Design the front frame of a dark imaging cabinet, against which a drop-down door seals. Heights run up its front face from the deck; widths are from the centre line.

- The face leans back 4.5°. It fits between side walls 269.6 mm apart.
- The cabinet's brow ends 228 mm above the deck, its inner face 1.8 mm ahead of the frame's foot. The gap between frame and brow must be closed.
- A hand reaches in to straighten a gel: at least 150 mm wide and 100 mm high.
- Two door stays pass through at 112 mm either side. They run on lugs behind the frame at 120 mm height, whose screws reach in to 95 mm from the centre. A hand's 50 N on the open door pulls each stay with about 75 N.
- A foam ring lies on the face, 269 x 201 mm outside and 251 x 189 mm inside, centred at 122.5 mm.
- A 20 N magnet on an M4 stud and an interlock switch (12 high, 18 wide, 45 mm to the right) face the door at 199 mm.
- Room light of 500 lux must leave no trace inside.
- Quantity: 300 a year.

The foam ring sets the layout: everything that pierces the frame has to lie inside it, or light would get round the seal. The opening runs from 30 to 188 mm up. Magnet and switch sit above it at 199 mm, still below the ring's upper inner edge at 217 mm.

The opening is 240 mm wide, more than the hand needs, because the stays pass through it at 112 mm from the centre. Between their screws 190 mm stay clear, and the height is 158 mm. Its corners are rounded 6 mm.

The frame is 1.21 mm DC01 steel, laser-cut and bent twice, as 300 a year asks for no press tool. The lower bend makes a 22 mm foot that lies back on the deck. The upper one makes a lintel that runs forward to within 0.3 mm of the brow, where it is welded, and so closes the gap above the door. The frame's ends are welded to the side walls.

The magnet's stud goes into a clinch nut, and the switch snaps into a plain rectangular hole.

The part in build123d (millimetres):

```python
"""Door frame, drawn where it stands in the cabinet: it faces +x, and the brief's heights start on the deck at x = 129, z = 97 and run up the leaning face."""

from math import radians, tan
from build123d import *

T = 1.21
BEND = 1.5
M4_CLINCH = 5.4
DECK = 97
BASE_FRONT = 129
BULKHEAD = -102
PORT_Z = 44
SWITCH_HOLE = (12, 18)
SIDE = 136
ROOF = 446
LINTEL = 325
FOOT = 22
INSIDE = SIDE - T
BROW = [(132, LINTEL), (120, 405, 160), (50, ROOF)]
LEAN = 4.5
FRAME = Pos(BASE_FRONT, 0, DECK) * Rot(0, -LEAN, 0)
FRAME_TOP = (BASE_FRONT - (LINTEL - DECK) * tan(radians(LEAN)), LINTEL)
OPENING_HALF, OPENING_LOW, OPENING_HIGH = 120, 30, 188
CATCH_HIGH = 199
UP = (0, 0, 1)
FORWARD = (1, 0, 0)


def at(x, y, z, way=UP):
    """A place whose z axis points along way: the side of a screw's head."""
    return Plane((x, y, z), z_dir=way).location


CATCHES = [FRAME * at(0, 0, CATCH_HIGH, FORWARD), at(BULKHEAD, -30, PORT_Z, FORWARD)]
SWITCHES = [base * Plane(point, (0, 0, 1), FORWARD).location for base, point in ((FRAME, (0, 45, CATCH_HIGH)), (Pos(), (BULKHEAD, 24, PORT_Z)))]


def folded(plane, points, thick=T, bend=BEND):
    """Section of a bent sheet that lies to the left of points; a third number is that corner's inside radius."""
    radii = []
    for a, b, c in zip(points, points[1:], points[2:]):
        left = (b[0] - a[0]) * (c[1] - b[1]) > (b[1] - a[1]) * (c[0] - b[0])
        radii.append((b[2] if len(b) > 2 else bend) + thick * left)
    with BuildSketch(plane) as section:
        with BuildLine():
            FilletPolyline([point[:2] for point in points], radius=radii)
            offset(amount=thick, side=Side.LEFT)
        make_face()
    return section.sketch


def holes(places, d, depth=12):
    with Locations(places):
        Hole(d / 2, depth)


with BuildPart() as frame:
    extrude(folded(Plane.XZ, [(BASE_FRONT - FOOT, DECK), (BASE_FRONT, DECK), FRAME_TOP, (BROW[0][0] - 1.5, LINTEL)]), INSIDE, both=True)
    with Locations(FRAME * Pos(0, 0, (OPENING_LOW + OPENING_HIGH) / 2)):
        Box(10, 2 * OPENING_HALF, OPENING_HIGH - OPENING_LOW, mode=Mode.SUBTRACT)
    fillet([edge for edge in frame.edges() if abs(abs(edge.center().Y) - OPENING_HALF) < 0.1 and edge.length < 2], 6)
    with Locations(SWITCHES[0]):
        Box(*SWITCH_HOLE, 10, mode=Mode.SUBTRACT)
    holes(CATCHES[:1], M4_CLINCH)

result = frame.part
```
